The robot's hands are small open claws, each made of two halves that are glued together on the hand's middle plane. This is the half that receives the other's locating peg: 1.8 mm across, 2.5 mm long, on the wrist's centre line 7 mm below the arm's end. The same half must fit the left arm and, turned half round, the right.

The arm's end wall is 1.3 mm thick and has an opening 6.2 mm square, centred on the joint between the halves. The arm's two shells close round the hand from front and back, and the hand must not turn or come out. It should look like a piece of the robot's see-through visor.

Allow for a 90 N pull by a child, and for drops onto a hard floor. With one in each hand, that makes 400,000 a year.

See-through and able to take a drop points to tinted polycarbonate, moulded as a hollow half shell 7 mm deep with 1.2 mm walls.

The arm closes round the hand, so I hold it by shape. A neck 6 mm wide and 3 mm deep in this half fills its part of the square opening and stops the hand turning. Inside the arm a flange, 8.4 mm wide, 4 mm deep and 1.4 mm thick, catches behind the wall. For the whole hand, 90 N on two necks of 18 mm² is 2.5 MPa.

A 3.8 mm post carries the socket, 1.9 mm across and 3 mm deep, so the peg never bottoms. The thumb is a drafted block on the claw's inner side. Two creases, 0.3 mm deep, mark the knuckles.

CAD program (build123d, mm):

```python
"""Hand socket half, as it hangs in the left arm.

The origin is the shoulder's axis, on the plane where the halves meet. z runs up, with the arm's end at -46;
x runs outward, with the wrist's centre line at 9.8; y runs to the robot's back.
"""

import math
from build123d import *

FRONT, BACK = -1, 1
CUT = Mode.SUBTRACT
THIN = 1.3
SEAM_W = 0.8
CREASE_DEEP = 0.3
WRIST_X, WRIST_Z = 9.8, -46
HAND = [(3.4, -46.2, 1.7), (15.6, -46.2, 1.7), (16.6, -52, 8), (15.8, -58, 5), (12.9, -63.5, 5), (3.6, -69.3, 1.8),
        (0.2, -66, 1.8), (5.4, -57.6, 3), (2.8, -52.5, 3)]
HAND_CREST = [(5, -47.2, 1.7), (13.5, -47.2, 1.7), (14.2, -52, 6), (13.5, -57.3, 4), (11.2, -61.8, 4), (5, -66.4, 1.7),
              (2.2, -64, 1.7), (6.6, -57.6, 3), (4.4, -52.3, 3)]
THUMB = [(4, -48, 1), (6.5, -52.5, 1), (1, -60, 1), (-1.8, -57.4, 1)]
KNUCKLES = [[(7.4, -56.4), (12, -55.6), (17.5, -56.2)], [(5.6, -61), (9, -62), (12.6, -64.8)]]


def tan(degrees):
    return math.tan(math.radians(degrees))


def oblong(x0, x1, z0, z1, r=0.5):
    return [(x0, z0, r), (x1, z0, r), (x1, z1, r), (x0, z1, r)]


def across(y):
    """The upright plane at depth y, drawn on in x and z."""
    return Plane.XZ.offset(-y)


def outline(corners, inset=0.0):
    """A closed outline through corners (u, v, radius), moved inward by inset."""
    points, arcs = [Vector(c[0], c[1]) for c in corners], []
    hand = math.copysign(1, sum(points[i - 1].cross(p).Z for i, p in enumerate(points)))
    for i, p in enumerate(points):
        a, b = (p - points[i - 1]).normalized(), (points[(i + 1) % len(points)] - p).normalized()
        turn = math.atan2(a.cross(b).Z, a.dot(b)) * hand
        inward = Vector(-(a + b).Y, (a + b).X).normalized() * hand
        p = p + inward * (inset / math.cos(turn / 2))
        r = max(corners[i][2] - math.copysign(1, turn) * inset, 0.3)
        run = r * abs(math.tan(turn / 2))
        arcs.append((p - a * run, p + inward * math.copysign(r / math.cos(turn / 2) - r, turn), p + b * run))
    return Wire([e for i, arc in enumerate(arcs)
                 for e in (Edge.make_three_point_arc(*arc), Edge.make_line(arc[2], arcs[(i + 1) % len(arcs)][0]))])


def slab(corners, start, end, inset=0.0, draft=1.0, on=across):
    """An outline drawn from start to end, narrowing by its draft."""
    first = on(start) * outline(corners, inset)
    if not draft:
        return Solid.extrude(Face(first), on(end).origin - on(start).origin)
    return Solid.make_loft([first, on(end) * outline(corners, inset + abs(end - start) * tan(draft))], ruled=True)


def peg(u, v, root, tip, d, draft=0.6, on=across):
    """A round post or core pin, d across at its tip."""
    way, length = on(tip).origin - on(root).origin, abs(tip - root)
    base = Plane(on(root).from_local_coords((u, v)), z_dir=way)
    if not draft:
        return Solid.make_cylinder(d / 2, length, base)
    return Solid.make_cone(d / 2 + length * tan(draft), d / 2, length, base)


def pillow(base, crest, depth, wall=0.0, on=across):
    """A half shell's body, rounding in from its rim (base) to its flat face (crest). With wall: the room inside."""
    side = math.copysign(1, depth)
    start, end, wires = -side * 0.5 * bool(wall), depth - side * wall, []
    for inward, up in ((0, 0), (0.015, 0.22), (0.06, 0.44), (0.16, 0.64), (0.34, 0.81), (0.62, 0.93), (1, 1)):
        corners = [tuple(u + (v - u) * inward for u, v in zip(a, b)) for a, b in zip(base, crest)]
        wires.append(on(start + (end - start) * up) * outline(corners, wall + abs(depth) * up * tan(1)))
    return Solid.make_loft(wires)


def stroke(points, y0, y1, width=SEAM_W):
    """The thin blade that draws a panel line through points (x, z)."""
    path, left, right = [Vector(p) for p in points], [], []
    for i, p in enumerate(path):
        ways = [(b - a).normalized() for a, b in zip(path[max(i - 1, 0):i + 1], path[max(i, 1):i + 2])]
        along = (ways[0] + ways[-1]).normalized()
        aside = Vector(-along.Y, along.X) * (width / 2 / along.dot(ways[0]))
        left.append(p + aside)
        right.append(p - aside)
    return Solid.extrude(Face(across(y0) * Wire.make_polygon(left + right[::-1])), (0, y1 - y0, 0))


def pegged(spot, side, depth):
    """Half of a peg joint: the front half has the peg, the back half the socket. Gives what to add and what to cut."""
    post = peg(*spot, side * depth, 0, 3.8)
    if side == FRONT:
        return [post, peg(*spot, -1, 2.5, 1.8, 0)], []
    return [post], [peg(*spot, -1, 3, 1.9, 0)]


def hand_body(side, wall=0.0):
    return pillow(HAND, HAND_CREST, side * 7, wall)


side = BACK

add_on, cut_off = pegged((9.8, -53), side, 6.4)
with BuildPart() as hand:
    add(hand_body(side))
    add([stroke(line, side * 4.5, side * 8, 0.6).cut(hand_body(side, CREASE_DEEP)) for line in KNUCKLES], mode=CUT)
    add(slab(THUMB, 0, side * 3.6, draft=4))
    add(slab(oblong(WRIST_X - 3, WRIST_X + 3, WRIST_Z - 1, WRIST_Z + 2.2), 0, side * 3, draft=0))
    add(slab(oblong(WRIST_X - 4.2, WRIST_X + 4.2, WRIST_Z + THIN + 0.2, WRIST_Z + THIN + 1.6), 0, side * 4, draft=0.6))
    add(hand_body(side, 1.2), mode=CUT)
    add(add_on)
    if cut_off:
        add(cut_off, mode=CUT)

result = hand.part
```
